When a wire feeder stops, a full reel wants to run on and spill loose wire. This part drags on the reel's hub.

It lies between a fixed steel flange, 70 mm across, and the flat face of a plastic hub, 106 mm across. A 16 mm shaft stands on the flange and passes through the hub. The gap may be anything from 1 to 2.4 mm; at 2.5 mm a step inside the hub meets the fixed washer behind the spring. A spring presses the hub toward the flange with 68 N at 2 mm, changing by 17 N for each mm.

Wanted from it is a steady drag of 0.3 to 0.8 N m, without grease and without jerking, at wire speeds up to 20 m/min. The place is dusty. 400 a year; it should cost next to nothing.

Felt drags smoothly when dry, takes in some dust without scoring the plastic hub, and is cheap. I take a friction coefficient of 0.3, which needs a trial.

The drag grows with the radius, so the disc uses the flange's full 70 mm. With a 17 mm hole, 0.5 mm clear of the shaft all round, its effective radius is 24 mm. At 2 mm thick the spring gives 68 N, and the drag is 68 × 0.3 × 0.024 = 0.5 N m, near the middle of the range. A 40 mm disc would have an effective radius of 15 mm and only just reach 0.3 N m.

The pressure is low, 68 N on 3,600 mm², or 0.02 N/mm², which is kind to felt. The ring is laser cut from 2 mm sheet, and needs no fastening: the shaft centres it and the spring holds it.

The part in build123d (millimetres):

```python
"""Friction disc."""

from build123d import *

FRICTION_DISC = (70, 17, 2)
WAYS = {sign + name: tuple(int(sign + "1") * (k == i) for k in range(3)) for i, name in enumerate("XYZ") for sign in "+-"}


def at(way, level, centre=(0, 0)):
    """A place whose z looks along way, at that level of its axis; centre gives the other two coordinates, in the order x, y, z."""
    origin = list(centre)
    origin.insert("XYZ".index(way[1]), level)
    return Plane(origin, (0, 1, 0) if way[1] == "X" else (1, 0, 0), WAYS[way]).location


def laid_at(outline, way, level):
    return at({"X": "+X", "Y": "-Y", "Z": "+Z"}[way[1]], level) * outline


def disc(d, centre=(0, 0)):
    return Face(Wire.make_circle(d / 2, Plane((*centre, 0))))


def raise_up(outline, way, level, height, draft=0, mode=Mode.ADD):
    extrude(laid_at(outline, way, level), height, WAYS[way], taper=draft, mode=mode)


outer, inner, t = FRICTION_DISC
with BuildPart() as friction:
    raise_up(disc(outer) - disc(inner), "+Z", 0, t)

result = friction.part
```
